Each end of our grinder's sliding table carries a sheet cover that hangs out over the bed's ways. Please design the support that holds such a cover level. Two sit in each cover, which makes 480 a year.

Measure from the table's end face. It has an M12 thread, 22 mm deep, for each support. The cover's end wall, 2 mm thick with a 13.5 mm hole, lies against that face. The underside of the cover's top sheet is 12.5 mm above the thread's axis, and meets the end wall in a 2 mm inside radius. The support should carry the sheet over most of its length.

The cover is open below, and the support goes in from there once the cover is in place. The shorter cover is 382 mm long inside.

A hand leaning on the cover can put 60 N on the support's outer end. Oil and coolant mist reach it.

A round bar that screws into the table can clamp the cover's end wall under its shoulder and carry the top sheet along its back. I turn it from free-cutting steel and blacken it.

At 25 mm diameter it just touches the sheet 12.5 mm above its axis. The first 3 mm are only 19 mm in diameter, because the full size would foul the bend in the corner.

The stud is 20 mm long, so 18 mm enter the table behind the 2 mm wall. With 340 mm of bar the whole measures 360 mm. It therefore goes into the 382 mm cover from below, and is then screwed home.

At the outer end, 60 N gives 60 x 340 = 20,400 N mm. In the 9.5 mm neck behind the thread that is 20,400 / 84 = 243 MPa, even without help from the shoulder. Drawn bar takes it.

An 8 mm cross hole near the outer end takes a rod for tightening.

The part in OpenSCAD (millimetres):

```openscad
// Cover bar. z = 0 is its shoulder, 2 mm out from the table's end face; the stud points to -z, into the table.

$fn = 96;

COVER_BAR_D = 25;
COVER_BAR_L = 340;

eps = 0.01;

// A shaft along z: each step is a diameter and where it ends. Both ends are chamfered.
module stepped(start, steps, edge = 0.5) {
    n = len(steps);
    first = steps[0][0];
    last = steps[n - 1][0];
    end = steps[n - 1][1];

    rotate_extrude()
        polygon(concat(
            [[0, start], [first / 2 - edge, start], [first / 2, start + edge]],
            [for (i = [0 : n - 2], k = [0, 1]) [steps[i + k][0] / 2, steps[i][1]]],
            [[last / 2, end - edge], [last / 2 - edge, end], [0, end]]
        ));
}

difference() {
    stepped(-20, [[12, -2], [9.5, 0], [19, 3], [COVER_BAR_D, COVER_BAR_L]], edge = 1);

    translate([0, 0, COVER_BAR_L - 15])
        rotate([0, 90, 0])
            cylinder(d = 8, h = COVER_BAR_D + 2 * eps, center = true);
}
```
